Please design the piece that closes the service opening under a small camera drone and holds its downward sensors. Datum: the frame's flat underside, x across from the middle, y toward the tail.

- Opening: x ±10.5, y -27 to 38. Pilot holes of 1.6 mm in the frame at x ±14, y -30, 5.5 and 41.
- Two cameras at y -20.5 and 24.5: base 8 x 8 x 3, then a barrel 7 across and 6 long. Each looks through a glass of 11.5 x 0.7, with its lens 2 mm behind it.
- Two ultrasonic transducers, 10 across and 7 long, at y -8 and 12. A 5 mm lamp with a 6.8 mm flange at y 2.
- The frame has a moulding stub at y -30.3, under 6 mm across and less than 0.6 high.
- A circuit board lies 12 mm above the underside.

Inertia in a hard landing is about 2 N. Outdoor use, dry, 0 to 40 °C. 20,000 a year.

The load is trivial; what counts is that four sensors and a lamp sit square and in place. One moulding in PC-ABS can form all their seats, which sheet could not.

The plate is 1.6 mm thick and 35 x 79 mm, so it overlaps the opening by 7 mm all round and takes the six screws in that border. Each glass lies flush in a recess 0.7 mm deep, which leaves a 0.9 mm ledge behind it. Behind that a sleeve rises 8.1 mm above the plate. The camera's barrel goes into it and the base rests in a slot across its end, 7.1 mm above the plate, which puts the lens 2 mm behind the glass. The sleeve's bore starts at 7.1 mm and widens by 0.5° so that the core draws.

The transducers get sleeves 3 mm high with a wall of about 1 mm, and the lamp a plain 5.1 mm hole. Glasses, cameras, transducers and lamp are glued in. Round seats alone would not place everything: a camera could turn freely in a plain sleeve, and a transducer can slide through its bore. So the slot across each camera's sleeve is 8.1 mm wide and 1 mm deep, and its sides hold the base parallel to the plate's edges to about 1°. A square base still fits four ways round, so the fitter must watch where its lead points. For the transducers a flat table is enough: the cover lies on it face down until the glue has set, and they stand on it too, flush with the plate's lower face. A pocket 0.6 mm deep clears the frame's stub, or the cover would rock on it. The lower edge has a 0.7 mm chamfer.

CAD program (CadQuery, mm):

```python
"""Belly cover. The frame's underside, the brief's datum, lies at z = 26.5 here; z points up, into the drone."""

import math
import cadquery as cq

DRAFT = 1
GATE_ROOM = 0.6  # depth of a pocket that clears the stub of a neighbour's gate
CLEAR_D = 2.3
BELLY_Z = 26.5
WINDOW_D = 11.5
WINDOW_T = 0.7
EYE_L = 9
EYE_BARREL = 7
EYE_BASE = 8
EYE_SLOT = 1  # depth of the slot across a sleeve's end, which keeps the camera's base from turning
BELLY_Y = 2
BELLY_T = 1.6
BELLY_COVER = (-17.5, 17.5, -34, 45)
SPRUE_Y, SPRUE_ROOM_D = -30.3, 6  # the frame is filled from under the cover
BELLY_SCREWS = [(x, y) for x in (14, -14) for y in (-30, 5.5, 41)]
BELLY_EYES = [(0, BELLY_Y - 22.5), (0, BELLY_Y + 22.5)]
SONARS = [(0, BELLY_Y - 10), (0, BELLY_Y + 10)]
LANDING_LIGHT_Y, SONAR_D = BELLY_Y, 10


def slope(degrees):
    return math.tan(math.radians(degrees))


def at(z, points):
    """A level workplane at height z, with the given points on its stack."""
    return cq.Workplane("XY").workplane(offset=z).pushPoints(points)


EYE_SETBACK = 2  # from a window's seat to the lens
SEAT_Z = BELLY_Z - BELLY_T + WINDOW_T
SLOT_Z = SEAT_Z + EYE_SETBACK + EYE_L - 3
SLEEVE_Z = SEAT_Z + 0.5
SLEEVE_H = SLOT_Z + EYE_SLOT - SLEEVE_Z

x0, x1, y0, y1 = BELLY_COVER
cover = (
    at(BELLY_Z - BELLY_T, [((x0 + x1) / 2, (y0 + y1) / 2)])
    .rect(x1 - x0, y1 - y0)
    .extrude(BELLY_T)
    .edges("|Z")
    .fillet(4)
    .faces("<Z")
    .edges()
    .chamfer(0.7)
)

# camera sleeves and sonar collars
cover = cover.union(
    at(SLEEVE_Z, BELLY_EYES).circle((EYE_BARREL + 3) / 2 + SLEEVE_H * slope(DRAFT)).extrude(SLEEVE_H, taper=DRAFT)
)
cover = cover.union(at(BELLY_Z - 0.5, SONARS).circle((SONAR_D + 2.2) / 2).extrude(3.5))

# window seats, camera bores and the slots across the sleeves' ends
cover = cover.cut(at(SEAT_Z - 2, BELLY_EYES).circle((WINDOW_D + 0.2) / 2).extrude(2))
cover = cover.cut(at(SEAT_Z - 0.5, BELLY_EYES).circle((EYE_BARREL + 0.1) / 2).extrude(12.5, taper=-0.5))
cover = cover.cut(at(SLOT_Z, BELLY_EYES).rect(12, EYE_BASE + 0.1).extrude(3, taper=-DRAFT))

cover = cover.cut(at(BELLY_Z - 3, SONARS).circle((SONAR_D + 0.1) / 2).extrude(7))  # a flat table under the cover stops the transducers flush
cover = cover.cut(at(BELLY_Z - 3, [(0, LANDING_LIGHT_Y)]).circle(5.1 / 2).extrude(4))
cover = cover.cut(at(BELLY_Z - GATE_ROOM, [(0, SPRUE_Y)]).circle(SPRUE_ROOM_D / 2).extrude(GATE_ROOM + 1, taper=-DRAFT))
cover = cover.cut(at(BELLY_Z - 3, BELLY_SCREWS).circle(CLEAR_D / 2).extrude(4))

result = cover
```
